The lower frame of our welding fixture has two long steel rails, and we want a member across it in two places to hold them at their distance.

The rails are 40 mm square; their inner faces are 1,220 mm apart and their tops 425 mm above the floor. Two flat bars, 40 wide and 5 thick, will later be screwed on top of the members with one M6 screw at each crossing, 385 mm either side of the middle. The bars' upper faces should come out within 2 mm of the rails' tops. There is no access from below for a nut.

People will step on it: take 1,000 N at mid-length. It lives indoors under falling spatter. The yearly need is 600.

A hollow section, 60 wide by 30 high with 3 mm walls, spans the full 1,220 mm between the rails. Laid flat, it stays within their 40 mm height and offers the bars a broad seat.

With someone standing in the middle, and taking the ends as free to turn, the stress is 1,000 × 1,220 / 4 / 4,680 = 65 MPa and the sag 2.6 mm. S235 yields at 235, and welded ends only help.

Each bar is held by an M6 thread tapped straight through the upper wall, 385 mm from the middle. Three millimetres is three turns of thread. That is enough to hold a bar down, and it needs no nut inside the tube. With the top set at 421, the bars finish at 426, 1 mm above the rails.

The tube is sawn square and tapped in a jig before it is welded in.

CAD program (CadQuery, mm):

```python
"""Cross rail. It lies along x about its middle; z = 0 is half its height, 406 mm above the floor."""

import cadquery as cq

FRAME_SIZE = (2120, 1220)
TUBE_WALL = 3
CROSS_RAIL = (60, 30)
TIES_Y = (-385, 385)
TIE_SCREW = 6

width, height = CROSS_RAIL
length = FRAME_SIZE[1]

bore = (
    cq.Workplane("XY")
    .box(length, width - 2 * TUBE_WALL, height - 2 * TUBE_WALL)
    .edges("|X")
    .fillet(1)
)
piece = (
    cq.Workplane("XY")
    .box(length, width, height)
    .edges("|X")
    .fillet(TUBE_WALL + 1)
    .cut(bore)
)

# tie screws
piece = (
    piece.faces(">Z")
    .workplane(origin=(0, 0, height / 2))
    .pushPoints([(x, 0) for x in TIES_Y])
    .hole(TIE_SCREW, TUBE_WALL)
)

result = piece
```
